- Carries a closed block of nested stools, with others like it, under a frame of 25 mm square tube.
- The tube's underside must be 102 mm above the floor. A plastic sole, 3 mm thick, plugs into the foot's lower end.
- Each foot's centre is 162.5 mm from the centre line of the nearest corner post, measured along the tube.
- The block weighs 215 kg, and people can add 1,400 N above one corner post. About 2,300 N may then reach one foot.
- The tube beyond the foot carries that corner load as a cantilever; its section modulus is 1,060 mm³.
- Indoor floors, wet cleaning.
- Six a set, 600 a year.

Height is settled by subtraction: 102 less the 3 mm sole makes the foot 99 mm long.

Its plan shape is chosen for the tube above. A flat hollow section of 100 x 25 mm, set with its long side along the tube, leaves 162.5 - 50 = 112.5 mm of tube unsupported. The corner load then bends the tube to 1,400 x 112.5 / 1,060 = 149 MPa. A foot 25 mm square would leave 150 mm and give 198 MPa.

The 25 mm side matches the tube's width, so the foot doesn't stick out beside it. With a 1.6 mm wall in S355, the foot itself sees only 2,300 / 386 mm² = 6 MPa.

It is sawn square from stock, which keeps all six equal, and welded under the tube. The open lower end vents it and takes the plug. Tumbling removes the burr that would cut the plug's ribs.

CAD program (OpenSCAD, mm):

```openscad
// Foot, drawn lying down about its middle: its height runs along X, and Y runs along the tube above.

$fn = 96;

WALL = 1.6;
CORNER_R = 2; // furniture tube is sized with corners of up to 1.5 walls (EN 10305-5), not sharp
TUBE = 25;
FOOT_W = 100;
SOLE = 3; // of the ribbed plug in the foot's lower end
WALL_Z = 100; // floor to the lower edge of the stool seats that form the block's sides
TOP_GAP = 2; // the frame stands this much higher than those seats, to keep the seat on top clear of them
FOOT_H = WALL_Z + TOP_GAP;
FOOT = FOOT_H - SOLE;
width = FOOT_W;
height = TUBE;
length = FOOT;

module rounded_rect(size, r) {
    offset(r = r)
        square([size.x - 2 * r, size.y - 2 * r], center = true);
}

module bore() {
    rounded_rect([width - 2 * WALL, height - 2 * WALL], CORNER_R - WALL);
}

module section() {
    difference() {
        rounded_rect([width, height], CORNER_R);
        bore();
    }
}

rotate([90, 0, 90])
    linear_extrude(height = length, center = true)
        section();
```
